Shaft of a servo motor; x runs rearward from the shoulder that the coupling seats on.

1. Coupling: 24 k6 x 50 mm in front of x = 0, 8 mm key. It brings 86 N m and 1,500 N sideways at x = -25.
2. Seal lip on 35 mm, x = 4 to 11.
3. 6207 bearing (bore 35 mm), x = 16 to 33.
4. Rotor core, bore 36 mm, x = 58 to 236, up to 3 mm longer or shorter. Key 10 x 8 x 110 mm, nut M35 x 1.5, 8 mm thick.
5. 6205 bearing (bore 25 mm), x = 282 to 297.
6. Resolver, bore 24 mm, x = 304 to 328, with a 4 mm tab, pushed on by hand against a spacer of the same bore, x = 297 to 304. Nut M22 x 1.5 behind it.
7. Brake hub, bore 20 mm, x = 354 to 388, key 6 x 6 x 28 mm, held by circlips: 52 N m.
8. 2,150 rpm; 400 a year.

Everything on this shaft has to slide on from one end or the other. It therefore rises to a single 44 mm collar at x = 33 to 58 and falls away on both sides. The collar stops the front bearing on one face and the rotor core on the other.

I turn it from C45 bar, harden it under the seal's lip, and grind every seat between centres. Bearing seats are 0.01 mm over size for a press fit. The resolver and hub seats are 0.02 mm under, for fitting by hand.

Two keyways are the weakest loaded places. The output one, taken as a 20 mm round, sees 55 MPa of shear and 23 MPa of bending, under 100 MPa combined. The brake hub's, taken as a 16.5 mm round, sees 59 MPa of shear, or 102 MPa combined. The output keyway's floor ends 13 mm before the shoulder and runs out in the cutter's arc, and the shoulder has a 1 mm radius.

The M35 thread runs 3 mm past the nut behind, and a 3 mm undercut lies in front of it, so the nut can follow the core's length both ways. The core, resolver and hub keyways lie in one line, so one clamping mills all three.

The model, in CadQuery:

```python
"""Shaft, built about z, which is the brief's x: z = 0 is the shoulder that the coupling seats on."""

import cadquery as cq

LEAD_IN, EDGE = 0.5, 0.3
FLANGE_T = 19
WAVE_X = 13
WAVE_H = 3
FRONT_BEARING = (35, 72, 17)
FRONT_BEARING_X = WAVE_X + WAVE_H
BEARING_GRIP = 0.01
TUBE_L = 256
TUBE_X = FLANGE_T
HOUSING_X = TUBE_X + TUBE_L
REAR_BEARING = (25, 52, 15)
REAR_BEARING_Z = 7
WEB_Z = (20, 29)
RESOLVER_L = 24
RESOLVER_BORE = 24
STACK_L = 162
STACK_X = 66
CORE_D = 36
END_RING_T = 8
CORE_KEY, CORE_KEY_DEPTH = (10, 8, 110), 5  # DIN 6885 A
SHAFT_D, SHAFT_L, KEYWAY_W, KEYWAY_H = 24, 50, 8, 4
KEYWAY_CUTTER, KEYWAY_END, SHOULDER_R = 25, -13, 1
CENTRE_D, CENTRE_H = 5, 4.3
COLLAR_D, NECK_D = 44, 31
NUT_THREAD = 22
RELIEF_W, RELIEF_D, THREAD_L = 3, 19.7, 11.5
TAIL_D, TAIL_X = 20, 393
CLIP_GROOVE = 19
CLIP_SLOT = 1.3
CORE_THREAD = 35
CORE_NUT_H = 8
CORE_RELIEF_D = 32.7
TAKE_UP = 3  # the nut clamps a core that is so much longer or shorter
CORE_NUT_X = STACK_X + STACK_L + END_RING_T
HUB_KEY, HUB_KEY_DEPTH = (6, 6, 28), 3.5  # DIN 6885 A
TAB_W, TAB_Z, TAB_FLOOR = 4, (8, 22), 10.3  # a tab in the resolver's bore, and the floor of its keyway
SLIP = 0.02  # off the shaft where a hub is pushed on by hand
REAR_BEARING_X = HOUSING_X + REAR_BEARING_Z
SPACER_X = REAR_BEARING_X + REAR_BEARING[2]
RESOLVER_X = HOUSING_X + WEB_Z[1]
NUT_X = RESOLVER_X + RESOLVER_L
RELIEF_X = NUT_X - RELIEF_W + 0.5
HUB_L = 34
HUB_X = 354


def shaft_steps():
    """Each length of the shaft from the front: diameter, where it ends, chamfer at its free corner."""
    return [
        (SHAFT_D + BEARING_GRIP, 0, 1),
        (FRONT_BEARING[0] + BEARING_GRIP, FRONT_BEARING_X + FRONT_BEARING[2], 1),
        (COLLAR_D, STACK_X - END_RING_T, LEAD_IN),
        (CORE_D - SLIP, CORE_NUT_X - TAKE_UP, EDGE),
        (CORE_THREAD, CORE_NUT_X + CORE_NUT_H + TAKE_UP, 1),
        (NECK_D, REAR_BEARING_X, LEAD_IN),
        (REAR_BEARING[0] + BEARING_GRIP, SPACER_X - 0.5, 0.3),
        (RESOLVER_BORE - SLIP, RELIEF_X, 0.3),
        (NUT_THREAD, RELIEF_X + THREAD_L, 0.8),
        (TAIL_D - SLIP, TAIL_X, LEAD_IN),
    ]


def shaft_outline():
    """Radius and z along the shaft: it rises to the collar, and falls from there to the tail."""
    outline, start = [], -SHAFT_L
    for i, (d, end, edge) in enumerate(shaft_steps()):
        r = d / 2
        outline += [(r - edge, start), (r, start + edge)] if i <= 2 else [(r, start)]
        outline += [(r, end - edge), (r - edge, end)] if i >= 2 else [(r, end)]
        start = end
    return outline


SHAFT_GROOVES = [(CORE_RELIEF_D, CORE_NUT_X - TAKE_UP, RELIEF_W), (RELIEF_D, RELIEF_X, RELIEF_W), (CLIP_GROOVE, HUB_X - CLIP_SLOT, CLIP_SLOT), (CLIP_GROOVE, HUB_X + HUB_L, CLIP_SLOT)]  # diameter, start, width
SHAFT_KEYS = [(CORE_KEY, STACK_X + STACK_L / 2, CORE_D / 2 - CORE_KEY_DEPTH), (HUB_KEY, HUB_X + HUB_L / 2, TAIL_D / 2 - HUB_KEY_DEPTH)]  # key, middle, floor
TAB_WAY = (RESOLVER_X + TAB_Z[0] - TAB_W, RELIEF_X + THREAD_L + TAB_W)  # the resolver's keyway runs out through the thread

shaft = (
    cq.Workplane("XZ")
    .polyline([(0, CENTRE_H - SHAFT_L), (CENTRE_D / 2, -SHAFT_L), *shaft_outline(), (CENTRE_D / 2, TAIL_X), (0, TAIL_X - CENTRE_H)])
    .close()
    .revolve(360, (0, 0, 0), (0, 1, 0))
)
# the corner where the output end meets the shoulder
shaft = shaft.edges(
    cq.selectors.BoxSelector((-SHAFT_D / 2 - 1, -SHAFT_D / 2 - 1, -0.5), (SHAFT_D / 2 + 1, SHAFT_D / 2 + 1, 0.5), boundingbox=True)
).fillet(SHOULDER_R)

for d, start, width in SHAFT_GROOVES:
    shaft = shaft.cut(cq.Workplane("XY", origin=(0, 0, start)).circle(COLLAR_D / 2).circle(d / 2).extrude(width))

for (width, height, length), middle, floor in SHAFT_KEYS:
    shaft = shaft.cut(cq.Workplane("YZ", origin=(floor, 0, middle)).slot2D(length, width, 90).extrude(height))

shaft = shaft.cut(
    cq.Workplane("YZ", origin=(TAB_FLOOR, 0, sum(TAB_WAY) / 2))
    .slot2D(TAB_WAY[1] - TAB_WAY[0], TAB_W, 90)
    .extrude(TAB_W)
)

# the output keyway runs out as its cutter leaves it
shaft = shaft.cut(
    cq.Workplane("YZ", origin=(0, SHAFT_D / 2 - KEYWAY_H + KEYWAY_CUTTER / 2, KEYWAY_END - SHAFT_L / 2))
    .slot2D(SHAFT_L + KEYWAY_CUTTER, KEYWAY_CUTTER, 90)
    .extrude(KEYWAY_W / 2, both=True)
)

result = shaft
```
